This wing carries every other airframe piece of a 51 g radio-controlled seaplane. Datum: nose tip x 0, y 0; keels z 0; y runs aft.
- Front fuselage: a wedge 30 mm wide at y 128, widening forward 1.5° a side. Rear fuselage: a web 5 mm wide at y 184, widening aft 5° a side.
- Two hulls at x ±75, y 64 to 328, meet it on a plane at z 34.5 at y 64 that falls 1.5° aft. Their pegs are 7 mm across and 4 high, at y 146 and 226.
- Motor pylons at x ±45, 15 × 77 mm in plan, y 119 to 196.
- Tail feet at x ±75, y 237 to 294, 6.4 mm thick, reaching down to about z 42.
- Underneath: two 0.8 mm leads from each pylon to the fuselage, and two light strips 40 × 2.2 × 1.6 mm.
- Span 290 mm, mass at most 8 g, lift 0.5 N, gusts to twice that. Steering is by yaw alone.
- 50,000 a year.

The mass limit calls for foam, and drops call for one that springs back: expanded polypropylene, 25 g/L, steam-moulded in one piece with the float decks. The mould pulls up and down, so every socket, notch and groove opens that way.

The centre section has a 119 mm chord at its middle, 11 mm thick at y 128, with a flat underside set at 2°. The outer panels rise 20°, so that a skid from unequal thrust becomes bank.

The rear notch, and a well behind the front one through which the leads rise, leave only 39 mm of chord on the centre line, about 8.5 mm thick. At twice the normal lift, 33 N·mm over 470 mm³ gives 0.07 MPa. The foam begins to crush near 0.1, so I fit no rod, subject to test.

Vaults in the decks save foam and add to the hulls' air space. The leads lie in grooves 2.4 wide and 1.8 deep and enter through slits in the trailing edge, so they are laid in, not threaded.

CAD program (CadQuery, mm):

```python
"""Wing. The pod is the front fuselage, the spine the rear one."""

import math
import cadquery as cq

GLUE = 0.1  # bond line round foam keys and in sockets
KEY_TAPER, KEY_H, LEAD_IN = 5, 4, 1  # foam keys and feet lead themselves in
EDGE = 1.6  # half thickness of the trailing edges
INCIDENCE = 2
WING_LE, SEAM_Y, WING_TE = 85, 128, 204
WING_Z, WING_UP = 35.5, 9.5
WING_STRAIGHT, WING_LE_OUTER = 21, 97  # half span of the unswept middle; leading edge at the floats
NOTCH_X, NOTCH_TAPER = 15, 1.5  # the pod wedges into this notch
WELL_X, WELL_Y = 11, 145  # behind it: the plugs pass up through here
WEB_Y, WEB_X = 184, 2.5  # the spine's web wedges into a notch in the trailing edge
GROOVE_W, GROOVE_D = 2.4, 1.8
LEAD_EXIT = (19, 132.5)  # the motor leads' grooves run to the pod's seam
SLIT_Y = 187  # the leads are slipped in from the trailing edge
LIGHT_ROOT, LIGHT_SPREAD, LIGHT_START = (7, 143), 25, 18  # arms of the Y of lights
DIHEDRAL = 20
PANEL_ROOT = (89, 126, 39.5)
PANEL_ROWS = [  # along the span, leading edge, trailing edge, half thickness
    (-7, -15, 130, 3.4), (0, 0, 135, 3.4), (20, 42, 151, 3.2), (40, 85, 169, 3), (49, 105, 179, 2.8),
    (54, 119, 185, 2.6), (57.3, 133, 187, 2.2), (58.8, 147, 185, 1.4), (59.4, 158, 180, 0.5)]
FLOAT_X, BOW_Y, DECK_Z, DECK_SLOPE = 75, 64, 34.5, 1.5
CHINE_R, CHINE_SHARP = 1.3, 0.4  # the round lip at the bow; the edge that the water leaves
FLOAT_ROWS = [  # behind the bow, keel z, chine z, chine half width, waist z, waist half width, crown z
    (0, 33, 34.1, 1, 35, 0.7, 35.6), (1.5, 27, 33.3, 4.8, 35.5, 2.4, 37.5), (4, 18.5, 31.3, 8.7, 35.5, 4.3, 39.2),
    (8, 8.5, 27, 12.8, 35.5, 6.7, 41), (12, 2.6, 22, 15.2, 35.5, 8.5, 42.3),
    (17, 0, 17.2, 16.1, 35.5, 10, 43.4),  # the rows give the whole float; the wing keeps only what lies above the deck plane
    (29, 0.4, 11, 16.3, 35.5, 11.8, 45), (49, 1.1, 6.5, 16.2, 35.5, 12.8, 46.5), (64, 1.6, 5.6, 16, 35.5, 13, 47.1), (94, 2.7, 6.2, 16, 35.5, 13, 47.7),
    (140, 6.5, 10.5, 16, 35.5, 13, 48), (190, 12.5, 16.2, 15, 35.5, 12.5, 48),
    (232, 16.5, 20, 12.8, 35, 11, 46.5), (254, 18, 21, 10, 34, 8.5, 43), (262, 19, 21.5, 6.5, 33, 5.5, 39), (264, 20, 22, 3, 32, 2.5, 35)]
HULL_KEYS, HULL_KEY_D = (146, 226), 7  # on the bulkheads
POCKET_DRAFT = 1.5
DECK_POCKETS = [(104, 141, 42.5), (151, 221, 43.5), (231, 284, 37)]  # their vaults in the deck: from y, to y, crown z
DECK_POCKET_W = 18
SILL_Z = 46.3
TAIL_Z = 77.5
FOOT_Z = 43.5
TAIL_TRIM = 2
TAIL_ROOT = (FLOAT_X, 50.6, 236, 293, 3.2, 3.2)  # x, z, leading edge, trailing edge, thickness inside and outside the chord
SPINE_KEY_Y = 300
HUB_X, HUB_Y, HUB_Z, THRUST_TILT = 45, 208, 67.5, 2
PYLON_FOOT = (-38, -90, -13, 7.5)
SOCKET_Z = 2.2  # floor of the pylon's socket above the wing's chord
STRIP_L = 40
SIDES = (-1, 1)
CHORD = cq.Location((0, SEAM_Y, WING_Z), (1, 0, 0), -INCIDENCE) * cq.Location((0, -SEAM_Y, 0))
DECK = cq.Location((0, BOW_Y, DECK_Z), (1, 0, 0), -DECK_SLOPE) * cq.Location((0, -BOW_Y, 0))
PANEL = cq.Location(PANEL_ROOT, (0, 1, 0), -DIHEDRAL)
TAIL = cq.Location((0, SPINE_KEY_Y, TAIL_Z), (1, 0, 0), TAIL_TRIM) * cq.Location((0, -SPINE_KEY_Y, -TAIL_Z))
LEAD_RUN = math.dist((HUB_X, SLIT_Y), LEAD_EXIT)
TUNNEL_L = LEAD_EXIT[0] - WELL_X


def nacelle(side):
    return cq.Location((side * HUB_X, HUB_Y, HUB_Z), (1, 0, 0), THRUST_TILT)


def lead_groove(side):
    """On the wing's underside, at the slit under a pylon, with X toward the pod."""
    heading = math.degrees(math.atan2(LEAD_EXIT[1] - SLIT_Y, side * (LEAD_EXIT[0] - HUB_X)))
    return CHORD * cq.Location((side * HUB_X, SLIT_Y, -EDGE), (0, 0, 1), heading)


def tunnel(side):
    """On the wing's underside, at the inner end of a lead groove, with X toward the pod."""
    return CHORD * cq.Location((side * LEAD_EXIT[0], LEAD_EXIT[1], -EDGE), (0, 0, 1), 90 + side * 90)


def light_groove(side):
    """On the wing's underside, at the root of one arm of the Y, with X along that arm."""
    return CHORD * cq.Location((side * LIGHT_ROOT[0], LIGHT_ROOT[1], -EDGE), (0, 0, 1), 90 - side * LIGHT_SPREAD)


def groove(frame, length):
    """A cutter along the frame's X, half a millimetre longer at each end."""
    middle = frame * cq.Location((length / 2, 0, 0))
    return cq.Workplane(cq.Plane(middle)).box(length + 1, GROOVE_W, 2 * GROOVE_D)


def above(frame, z=0):
    """A block that holds all there is above this height in the frame."""
    floor = frame * cq.Location((0, 0, z))
    return cq.Workplane(cq.Plane(floor)).box(1000, 1000, 200, centered=(True, True, False))


def deck_z(y):
    return DECK_Z - (y - BOW_Y) * math.tan(math.radians(DECK_SLOPE))


def faired(rows, count):
    """So many rows on smooth curves that pass through the given ones and never overshoot them."""
    steps = [math.hypot(b[0] - a[0], max(abs(v - u) for u, v in zip(a[1:], b[1:]))) ** 0.6 for a, b in zip(rows, rows[1:])]
    rates = [[(v - u) / h for u, v in zip(a, b)] for a, b, h in zip(rows, rows[1:], steps)]
    inner = [[2 * p * q / (p + q) if p * q > 0 else 0 for p, q in zip(a, b)] for a, b in zip(rates, rates[1:])]
    slopes, out = [rates[0], *inner, rates[-1]], []
    for i in range(count):
        s, k = i * sum(steps) / (count - 1), 0
        while k < len(steps) - 1 and s > steps[k]:
            s, k = s - steps[k], k + 1
        t, h = s / steps[k], steps[k]
        out.append([(1 + 2 * t) * (1 - t) ** 2 * a + t * (1 - t) ** 2 * h * p + t * t * (3 - 2 * t) * b + t * t * (t - 1) * h * q
                    for a, b, p, q in zip(rows[k], rows[k + 1], slopes[k], slopes[k + 1])])
    return out


def outline(plane, *curves):
    """A closed wire on the plane: two points are a line, more are a Bezier curve."""
    placed = [[plane.toWorldCoords(p) for p in curve] for curve in curves]
    return cq.Wire.assembleEdges([cq.Edge.makeLine(*c) if len(c) == 2 else cq.Edge.makeBezier(c) for c in placed])


def symmetric(plane, *half):
    return outline(plane, *half, *([(-u, v) for u, v in reversed(curve)] for curve in reversed(half)))


def station(y):
    return cq.Plane.named("XZ", (0, y, 0))


def rib(frame, x):
    return cq.Plane(frame * cq.Location(cq.Plane.named("YZ", (x, 0, 0))))


def foil(plane, nose, tail, up, down, crest=None, more=0):
    """A wing section with a round nose and a round trailing edge; more lets it grow all round."""
    crest, edge = crest or nose + 0.38 * (tail - nose), min(EDGE, up, down) + more
    nose, tail, up, down, lift = nose - more, tail + more, up + more, down + more, (up - down) / 4

    def fore(h):
        return [(nose, lift), (nose, 0.2 * lift + 0.8 * h), (nose + min(0.45 * (crest - nose), 2.4 * abs(h - lift)), h), (crest, h)]

    def aft(h, e):
        return [(crest, h), (crest + 0.4 * (tail - crest), h), (crest + 0.75 * (tail - crest), e + 0.4 * (h - e)), (tail - edge, e)]

    end = [(tail - edge, edge), (tail + edge / 3, edge), (tail + edge / 3, -edge), (tail - edge, -edge)]
    return outline(plane, fore(up), aft(up, edge), end, aft(-down, -edge)[::-1], fore(-down)[::-1])


def wing_section(x, nose=WING_LE):
    return foil(rib(CHORD, x), nose, WING_TE, WING_UP, EDGE, SEAM_Y)


def fin_foot(more=0):
    """A fin's foot, which is shorter and thinner at its sole."""
    x, z, nose, tail, inner, outer = TAIL_ROOT
    sole, top = [cq.Plane((x, 0, h), (0, 1, 0), (0, 0, 1)) for h in (FOOT_Z, z)]
    return cq.Solid.makeLoft([
        foil(sole, nose + LEAD_IN, tail - 3 * LEAD_IN, inner - LEAD_IN, outer - LEAD_IN, more=more),
        foil(top, nose, tail, inner, outer, more=more)])


def float_section(y, keel, chine, wide, waist, slim, crown):
    """Sled bottom, a chine that is round at the bow and sharp further aft, hollow flare, round crown."""
    r, flare = min(CHINE_R, CHINE_SHARP + 0.004 * (chine - keel) ** 2, 0.3 * (chine - keel), 0.3 * wide), waist - chine
    turn = cq.Vector(wide - r, chine - r)
    lead = cq.Vector(0.85 * turn.x, keel + 0.4 * (turn.y - keel))
    onward = turn + (turn - lead).normalized() * (0.6 * r)
    return symmetric(station(BOW_Y + y), [(0, keel), (0.5 * turn.x, keel), (lead.x, lead.y), (turn.x, turn.y)],
                     [(turn.x, turn.y), (onward.x, onward.y), (wide, chine - 0.4 * r), (wide, chine)],
                     [(wide, chine), (wide, chine + 0.12 * flare), (slim, chine + 0.15 * flare), (slim, waist)],
                     [(slim, waist), (slim, waist + 0.6 * (crown - waist)), (0.6 * slim, crown), (0, crown)])


def pylon_section(z, nose, back, half, more=0):
    """Round nose, flat flanks and a blunt back."""
    nose, back, half = nose - more, back + more, half + more
    shoulder, heel = nose + 2.4 * half, back - 0.7 * half
    return symmetric(cq.Plane.named("XY", (0, 0, z)), [(0, nose), (0.7 * half, nose), (half, nose + half), (half, shoulder)],
                     [(half, shoulder), (half, heel)], [(half, heel), (half, back), (0.8 * half, back), (0, back)])


def float_body():
    return cq.Workplane(obj=cq.Solid.makeLoft([float_section(*row) for row in faired(FLOAT_ROWS, 38)]))


def wedge(half, y0, y1, taper):
    """An upright wedge on the middle plane, so wide at y0 and opening toward y1."""
    wide = half + abs(y1 - y0) * math.tan(math.radians(taper))
    return cq.Workplane("XY").polyline([(half, y0), (wide, y1), (-wide, y1), (-half, y0)]).close().extrude(TAIL_Z)


def deck_vaults():
    """The round roofs of one float's air cells."""
    wide = DECK_POCKET_W
    vault = cq.Sketch().trapezoid(wide + 1, wide, 90 - POCKET_DRAFT).vertices(">Y").fillet(0.45 * wide)
    vaults = cq.Workplane("XY")
    for front, back, crown in DECK_POCKETS:
        vaults = vaults.add(
            cq.Workplane("XZ", origin=(0, front, crown - wide / 2)).placeSketch(vault).extrude(front - back))
    return vaults.combine()


vaults = deck_vaults()

# one float deck with its outer panel
outer = (
    float_body()
    .translate((FLOAT_X, 0, 0))
    .intersect(above(DECK))
    .union(cq.Workplane(obj=cq.Solid.makeLoft(
        [foil(rib(PANEL, x), nose, tail, half, half) for x, nose, tail, half in faired(PANEL_ROWS, 18)])))
)

stations = [(-FLOAT_X, WING_LE_OUTER), (-WING_STRAIGHT, WING_LE), (WING_STRAIGHT, WING_LE), (FLOAT_X, WING_LE_OUTER)]
well = cq.Workplane("XY").rect(2 * WELL_X, 2 * WELL_Y).extrude(SILL_Z + 5).edges("|Z").fillet(3)
wing = (
    cq.Workplane(obj=cq.Solid.makeLoft([wing_section(x, nose) for x, nose in stations], True))
    .union(outer)
    .union(outer.mirror("YZ"))
    .cut(wedge(NOTCH_X, SEAM_Y + GLUE, 0, NOTCH_TAPER))
    .cut(wedge(WEB_X, WEB_Y, WING_TE + 5, KEY_TAPER))
    .cut(well)
)
for side in SIDES:
    wing = wing.cut(vaults.translate((side * FLOAT_X, 0, 0)))
    for y in HULL_KEYS:
        wing = wing.cut(
            cq.Workplane("XY", origin=(side * FLOAT_X, y, deck_z(y) - 0.5))
            .circle(HULL_KEY_D / 2 + GLUE)
            .extrude(KEY_H + 1, taper=KEY_TAPER)
        )
    foot = fin_foot(GLUE).moved(TAIL * cq.Location(((side - 1) * FLOAT_X, 0, 0)))
    wing = wing.cut(cq.Workplane(obj=foot))

    # pylon socket
    pylon = cq.Solid.extrudeLinear(pylon_section(*PYLON_FOOT, GLUE), [], cq.Vector(0, 0, -PYLON_FOOT[0]))
    wing = wing.cut(cq.Workplane(obj=pylon.moved(nacelle(side))).intersect(above(CHORD, SOCKET_Z)))

    slit = (
        cq.Workplane("XY", origin=(side * HUB_X, SLIT_Y - GROOVE_W / 2, 0))
        .box(GROOVE_W, WING_TE - SLIT_Y + 5, SILL_Z, centered=(True, False, False))
    )
    wing = (
        wing.cut(slit)
        .cut(groove(lead_groove(side), LEAD_RUN))
        .cut(groove(tunnel(side), TUNNEL_L))
        .cut(groove(light_groove(side), LIGHT_START + STRIP_L))
    )

result = wing
```
